Inside a hollow robot joint this shaft carries the motor's rotor and drives a strain wave gear at up to 3,000 rpm and about 2 N m. An 18 mm cable tube passes through it, steadied by a bronze bush 22 mm across and 12 long at the far end. In mm from the gear's end, it carries the gear's cam, bore 26, from 0 to 15.2; ball bearings 30 x 42 x 7 at 15.2 and 50.2, the second pressed toward the first by a spring; and a rotor ring, bore 40, from 26.2 to 48.2. From 57.7 a brake clutch with washers of 26 mm bore that must turn with the shaft is squeezed with 200 N against a circlip at 64.7. Above that sits an encoder ring, bore 26, up to 68.9. Three joints a robot make 60 a year.

The load is small: at 2 N m the gear's end, 26 mm outside and 21 inside, sees about 1 MPa. Running true matters more, so the shaft is 42CrMo4, turned, with its seats ground in one set-up.

The 21 mm bore leaves 1.5 mm round the cable tube. At the far end it opens to 22 mm for the bush.

The cam's seat is 0.04 mm oversize for a press fit. Both bearings lie against 32.5 mm shoulders, so the spring's force passes through them. A 44 mm collar stops the rotor, which slides on from the far end and is bonded.

A flat 0.6 mm deep turns the clutch washers without a keyway, which the wall could not spare. At the 24.9 mm circlip groove only 1.4 mm of steel is left over the bush, enough for 200 N.

CAD program (FreeCAD, mm):

```python
"""Large motor shaft. z runs from the gear's end, at z = -21.2, to the far end: add 21.2 to a z for its distance from the gear's end."""

import FreeCAD as App
import Part
from FreeCAD import Vector

PILOT_PLAY = 0.08  # off a spigot's diameter
CLOSE_PLAY = 0.03


def turn(section):
    """Revolves a half section (radius, z) into a solid."""
    points = [Vector(r, 0, z) for r, z in section]
    face = Part.Face(Part.makePolygon(points + points[:1]))
    return face.revolve(Vector(0, 0, 0), Vector(0, 0, 1), 360)


def block(x, y, z):
    """A box between two values on each axis."""
    return Part.makeBox(x[1] - x[0], y[1] - y[0], z[1] - z[0], Vector(x[0], y[0], z[0]))


def ring(bore, d, low, high):
    return turn([(bore / 2, low), (d / 2, low), (d / 2, high), (bore / 2, high)])


LOWER_STANDOFF = (12, 10, 8)  # M3: body, stud, socket
SOLENOID = (15, 10, 9)
STAR_T = 2
BEARING_PRESS = 0.01  # on the inner rings' seats; each ring also lies against a shoulder
CLUTCH_WASHER_T, CLUTCH_FLAT = 1, 0.6  # the shaft's flat drives the friction washers

end = -65  # clamp ring's outer face
ring_t = 4
bearing = (70, 100, 13)  # crossed roller: bore, outside, width
plate_t = 3
cup = (63.5, 21.8, 40, 5, 31, 5)  # flexspline: pitch diameter, length to the circular spline, boss, boss thickness, bolt circle, screws
shaft_end_d = 26
press = 0.04  # on the shaft's end that carries the wave generator
bush = (22, 12)  # steadies the cable tube in the shaft's other end: outside, length
clutch_d = 34  # friction washers
circlip = (24.9, 1.2, 3.1, 4.5)  # groove, thickness, back, lug
rotor_bearing = (30, 42, 7)  # bore, outside, width
front_z = -6  # front rotor bearing
motor = (70, 51, 40, 18, 5)  # stator outside, stator bore, rotor bore, stack, end winding
washer_h = 2  # wave washer at work
shield_t = 4

# The levels along the axis, from the output up.
face_z = end + ring_t  # housing's end
bearing_z = face_z + 1
hub_z = bearing_z + bearing[2]
boss_z = hub_z + plate_t
spline_z = boss_z + cup[1]
floor_z = front_z + rotor_bearing[2]
stack_z = floor_z + 1 + motor[4]
stack_top = stack_z + motor[3]
rear_z = stack_top + 4
deck_z = stack_top + motor[4] + 3
shield_z = deck_z + shield_t
star_z = shield_z + (SOLENOID[2] - STAR_T) / 2
clutch_z = star_z - 2 * CLUTCH_WASHER_T - washer_h
clip_z = star_z + STAR_T + CLUTCH_WASHER_T
board_z = shield_z + LOWER_STANDOFF[0]
shaft_top = board_z - 1
shoulder_d = rotor_bearing[0] + 2.5  # against an inner ring


def shaft_steps():
    """Diameter, from, to, and whether it is ground."""
    seat, rotor = rotor_bearing[0] + BEARING_PRESS, motor[2]
    return [(shaft_end_d + press, spline_z + 1, front_z, True), (seat, front_z, floor_z, True), (shoulder_d, floor_z, stack_z - 4, False),
            (rotor + 4, stack_z - 4, stack_z - 2, False), (rotor - PILOT_PLAY, stack_z - 2, stack_top + 2, True),
            (shoulder_d, stack_top + 2, rear_z, False), (seat, rear_z, clutch_z, True), (shaft_end_d - CLOSE_PLAY, clutch_z, shaft_top, True)]


def shaft_section():
    steps, outside, c = shaft_steps(), [], 0.3
    thickest = max(steps)
    for d, low, high, ground in steps:
        r = d / 2
        outside += [(r - c, low), (r, low + c)] if ground and low < thickest[1] else [(r, low)]
        outside += [(r, high - c), (r - c, high)] if ground and low > thickest[1] else [(r, high)]
    seat, floor = bush[0] / 2, shaft_top - bush[1]
    return [(seat - 0.5, steps[0][1]), *outside, (seat + c, shaft_top), (seat, shaft_top - c), (seat, floor), (seat - 0.5, floor)]


def circlip_groove():
    """Diameter, from, to."""
    return circlip[0], clip_z - 0.1, clip_z + circlip[1]


def shaft_flat():
    """From the axis, toward -x."""
    return shaft_end_d / 2 - CLUTCH_FLAT


def make_motor_shaft():
    groove, low, high = circlip_groove()
    shaft = turn(shaft_section())
    shaft = shaft.cut(ring(groove, clutch_d, low, high))
    return shaft.cut(block((-clutch_d, -shaft_flat()), (-clutch_d, clutch_d), (clutch_z, shaft_top)))


result = make_motor_shaft()
Part.show(result)
```
